The muffler on a mower's engine gets hot enough to burn hands and light dry grass. A light open cage guards it, and this part is one of the four members that shape the cage's top and outer side. That makes 1,200 a year.

Datum: the muffler's upper outer corner, measured over its raised beads.
- The muffler is 92 mm across and reaches 102 mm below the datum.
- Keep at least 8 mm of air between the part and the muffler.
- The four members stand 55 mm apart along the muffler. Other wires cross them on the outside and are spot welded at each crossing.
- Three of the four are also welded to a flat fixing tab on the muffler's outer side.
- Heat, engine vibration, rain and knocks from branches.

Air must pass freely and the crossing wires must spot weld to the part, so round wire is the natural choice. Mild steel S235 wire of 3.5 mm bends cold, welds without care and doesn't mind the heat. A sheet cover would hold more heat in.

One right-angle bend is enough, because only the top and the outer side need cover. The bend has an 8 mm radius on the wire's centre line. The top leg is 98 mm long and spans nearly the whole width of the muffler. The side leg is 121 mm and ends below the muffler's underside.

Placed with its corner 12 mm out and 14 mm up from the muffler's, the wire leaves about 10 mm of air at the side and 12 mm above. Each piece takes some 216 mm of wire.

CAD program (build123d, mm):

```python
"""Cage hoop. The origin is where the legs' centre lines meet, 12 out and 14 up from the muffler's corner.
The top leg runs inward along +x and the side leg down along +y. CAGE_TOP and CAGE_LOW are heights above the engine's mounting face."""

from build123d import *

WIRE, WIRE_BEND = 3.5, 8
CAGE_TOP = 157
CAGE_LOW = 36
HOOP_LEGS = (98, CAGE_TOP - CAGE_LOW)


def side_view(x):
    """Sketch plane across x, with y to the right and z up."""
    return Plane.YZ.offset(x)


legs = HOOP_LEGS

with BuildPart() as wire:
    with BuildLine():
        FilletPolyline((legs[0], 0), (0, 0), (0, legs[1]), radius=WIRE_BEND)
    with BuildSketch(side_view(legs[0])):
        Circle(WIRE / 2)
    sweep()

result = wire.part
```
